Four loose wires pass through the middle of a robot joint, inside a motor shaft that turns at up to 3,030 rpm. This part shields them. It also turns with the joint's output and carries the magnetic ring that measures the output's angle. We need 15,000 a year.

Measure from its front end, which stops on a floor in the output flange. The flange's socket is 17.15 mm across and 4 mm deep. The shaft's bore is 22 mm. It holds a lip seal for a 17 mm tube at 15 to 18 mm, with gear grease in front of it, and a 17 × 23 × 4 bearing at 94.7 to 98.7 mm, which must slide on.

The ring has a 17 mm bore and lies at 104.1 to 107.3 mm; an M2 set screw at 105.7 mm must keep it from turning. The wires need a bore of at least 12 mm and twist by a full turn either way.

One outside diameter serves flange, seal, bearing and ring, so this can be a plain tube: drawn 303, cut to 106.9 mm and ground centreless over its whole length. Stainless doesn't rust under the lip, and it hardly disturbs the magnetic ring.

Bare 303, though, is too soft for the seal. The lip runs round it at up to 2.7 m/s, which calls for a track of at least 45 HRC, and drawn 303 stays under 30, so the lip would wear a groove and let grease through. Hard chrome gives the lip its track: the tube is ground to 16.93 mm, plated, and ground again to its final 16.99 mm, which leaves 0.03 mm of chrome all round.

The outside is 16.99 mm, so the bearing slides on. In the flange's socket it leaves a glue gap of 0.08 mm all round. The glue can set while the bearing holds the tube in line, so the two seats needn't be exactly coaxial.

The bore is 14 mm, which leaves a 1.5 mm wall and gives the wires more than their 12 mm. Both ends are chamfered by 0.3 mm inside and out, for the wires and for the seal's lip.

At the rear a flat 0.3 mm deep takes the set screw. The ring can't creep round, and a burr from the screw doesn't stop it coming off.

CAD program (build123d, mm):

```python
"""Large cable tube."""

from build123d import *

PRESS = 0.005  # on the radius of a bearing seat: k5 where it is pressed, g6 where it slides


class Large:
    """Base, shoulder and elbow joint. The origin lies on the joint's axis; z points to the rear, and the tube's front end is at z = -59."""

    name, r, blend = "Large", 58, 6
    out, port, ring_w = 65, 73, 13  # to the middle of the two couplings; width of their flat rings
    mouth = -out + 7.4
    rim, slope = 41, 18  # the sloping seat of the cap
    cap_top, cap_crown, cap_tilt, cap_edge, cap_draft, cap_wall = 67.5, 1.5, 5, 8, 3, 2.2
    post_r, posts, high_posts = 50, (45, 135, 225, 315), (45, 315)  # cap screws, and the standoffs under them
    # Size 25 strain wave gear with its crossed roller bearing
    face, seat, gear_r, gear_w, brim_t = -55, -23.5, 55, 21, 3
    spline_r, spline_w, teeth_r, race_r, roller = 42.5, 10, 32, 44, 4
    gear_m, gear_screw, gear_screw_r, gear_screws = 4, 30, 51, range(15, 360, 30)
    out_m, out_screw, out_screw_r, out_screws = 4, 25, 37.5, 12
    brim_ring, spline_ring = 92, 66  # bores of the O-rings that shut its grease in
    cam_m, cam_screw, cam_screw_r, cam_screws, cam_web = 3, 8, 14.5, 4, 3
    # Motor, shaft and bearings
    stator_r, stack, stack_z, winding, stator_rim, gap_r, rotor_r = 42.5, 23, -11, 5.5, 2.2, 31.5, 25.5
    shaft_r, shaft_z, shaft_bore, tail_r = 17.5, -44, 11.5, 15
    bearing_r, bearing_w, bearing_z, seal_r, seal_w = 23.5, 7, -22, 23.5, 7
    preload_t, preload_h, preload_free = 0.6, 2.2, 3.6
    keeper_t, keeper_groove, keeper_b, hub_z = 1.5, 24.1, 2.3, 15
    hub_r, wall, tube_r, tube_bore, tail_w, disc_t = 27, 3.5, 8.5, 7, 4, 5
    plate_z, plate_screws, notch_x, notch_w = 19, (75, 165, 195, 285), 33, 26
    # Brake, encoders and board
    pin_r, pin_angle, star_root, clutch_r = 32, 180, 18, 21
    clutch_t, clutch_free = 0.45, 2.8  # 87 N/mm over 1.5: the star slips at 152 N m of the joint, 130 to 174 over the facings' range of friction
    clip_t, clip_groove, clip_lug, clip_b = 1.5, 14.3, 5, 3.5
    code_r, board_r, board_notch_x, board_notch_w, slot_angle, slot_w = 21, 53, 44, 22, 60, 4.5
    # Plugs, wire loops and motor leads
    plug_x, plug_y, motor_plug_x = 38, 17, 32
    loop_z, hub_loop, port_loop, motor_lead, motor_gauge, motor_amps = 62, 55, 50, 70, 18, 8
    fused_plug, fused_loop = (-13, 34), 48
    coil_r, coil_x = (31, 25), (62, 63)
    rated, peak = 108, 150  # N m at the output


PLATE_H = 8
LONG_POST = 15
BOARD_T = 1.6
CODE_T = 3.2
READ_GAP = 0.5
READER_T = 1
TUBE_FLAT = 0.3
BOARD_Z = PLATE_H + LONG_POST
OUTPUT_CODE_Z = BOARD_Z + BOARD_T + READER_T + READ_GAP
TUBE_STOP = 1


def section(points):
    """Half section through (r, z) points. A third number rounds that corner, or chamfers it if it is negative."""
    with BuildSketch(Plane.XZ) as half:
        Polygon(*[p[:2] for p in points], align=None)
        for r, z, size in (p for p in points if len(p) == 3):
            corner = half.vertices().sort_by_distance((r, z, 0))[0]
            fillet(corner, size) if size > 0 else chamfer(corner, -size)
    return half.sketch


def ring(inner, outer, z0, z1, edge=None):
    """Half section of a plain ring."""
    corners = [(inner, z0), (outer, z0), (outer, z1), (inner, z1)]
    return section([(*p, edge) if edge and p[0] else p for p in corners])


UP = (Align.CENTER, Align.CENTER, Align.MIN)


def cable_tube_ends(s):
    return s.face - s.disc_t + TUBE_STOP, s.plate_z + OUTPUT_CODE_Z + CODE_T - 0.4


s = Large

with BuildPart() as tube:
    # The outside is drawn at its final size, with 0.03 of hard chrome for the seal's lip, ground after plating
    revolve(ring(s.tube_bore, s.tube_r - PRESS, *cable_tube_ends(s), -0.3), Axis.Z)
    with Locations((s.tube_r, 0, s.plate_z + OUTPUT_CODE_Z)):  # a flat for the encoder's set screw
        Box(2 * TUBE_FLAT, s.tube_r, CODE_T, align=UP, mode=Mode.SUBTRACT)

result = tube.part
```
